Two cathode-ray monitors stand side by side on a tray that hangs from a column. The only way from column to tray is the gap between the two cases.

Heights are from the top of the tray's foot plate, which hangs on this part.
- Foot plate: 240 x 90, 12 thick.
- Column: hollow section, 110 x 70 inside, its lower end at 496. The 110 side runs along the row of monitors.
- Gap between the monitors: 30.
- Load: 31 kg a monitor, each centred 255 from the column's axis. During fitting, one hangs there alone.
- An earth lug with an M5 screw goes on the rear face at 196.
- Needed: 60 a year.

With 30 between the cases, I use a solid flat bar 25 thick, which leaves 2.5 a side. A hollow section that thin would gain little, and the bar needs only sawing, one thread and light milling at its top.

The worst case is one monitor alone: 31 x 9.81 x 0.255 = 78 N m, bending the bar across its thin way. At 70 deep the section modulus is 70 x 25²/6 = 7,300 mm³, so the stress is 11 MPa. That leaves ample strength in mild steel for someone pulling on the tray.

The 70 depth also matches the column's inside, so the bar sits between two walls and is welded to them. At the full 70 it would have no play there, and a rolled section can be nearly 2 tighter inside than its nominal size. The bar's upper 80 is therefore milled to 68 deep, 1 off each edge. In a column of nominal size that leaves 1 a side, which the welds bridge.

The bar is 576 long: 496 to the column and 80 inside it. The two walls face only its edges and can't hold it across its thin way, and a torch hardly reaches up inside, so a weld at the column's lower end would take the whole moment alone. I therefore ask the column's designer for a 14 hole in the middle of each of these walls, 60 above its lower end, to be plug-welded to the bar. The moment then passes as a couple over those 60: 78 / 0.06 = 1,300 N, or 650 N a wall. A single M5 thread at the rear takes the earth lug.

The model, in CadQuery:

```python
"""Tray stem. Passes between the two monitors. z is the height above the floor, with the foot plate's top at 1404; the rear is +y."""

import cadquery as cq

PITCH = {3: 0.5, 4: 0.7, 5: 0.8, 6: 1, 8: 1.25, 10: 1.5, 12: 1.75, 16: 2}
TRAY_TOP = 1392


def tap(plane, d, length):
    """Threads two pitches past the screws' tips, drilled three pitches further."""
    pitch = PITCH[d]
    core, thread = round(d - pitch + 0.01, 1) / 2, length + 2 * pitch
    section = [(0, 0), (0, -thread - 3 * pitch - 0.6 * core), (core, -thread - 3 * pitch), (core, -thread), (d / 2, -thread), (d / 2, 0)]
    return cq.Workplane(plane).polyline(section).close().revolve(360, (0, 0), (0, 1))


EARTH_BOLT = (5, 8)  # diameter, length
EARTH_LUG = 1  # thickness under the bolt's head
COLUMN = (120, 80, 5)
COLUMN_FOOT = 1900
STEM_THICK = 25
STEM_FOOT = 12
STEM_PLAY = 2  # a rolled column can be nearly so much tighter inside than its nominal size
STEM_WIDTH = COLUMN[1] - 2 * COLUMN[2]
STEM_EARTH = cq.Plane(origin=(0, COLUMN[1] / 2 - COLUMN[2] + EARTH_LUG, 1600), xDir=(1, 0, 0), normal=(0, 0, 1))

stem = (
    cq.Workplane("XY", origin=(0, 0, TRAY_TOP + STEM_FOOT))
    .rect(STEM_THICK, STEM_WIDTH)
    .extrude(COLUMN_FOOT - TRAY_TOP - STEM_FOOT)
    .faces(">Z")
    .workplane()
    .rect(STEM_THICK, STEM_WIDTH - STEM_PLAY)
    .extrude(80)  # milled to go into the column
    .cut(tap(STEM_EARTH, *EARTH_BOLT))
)

result = stem
```
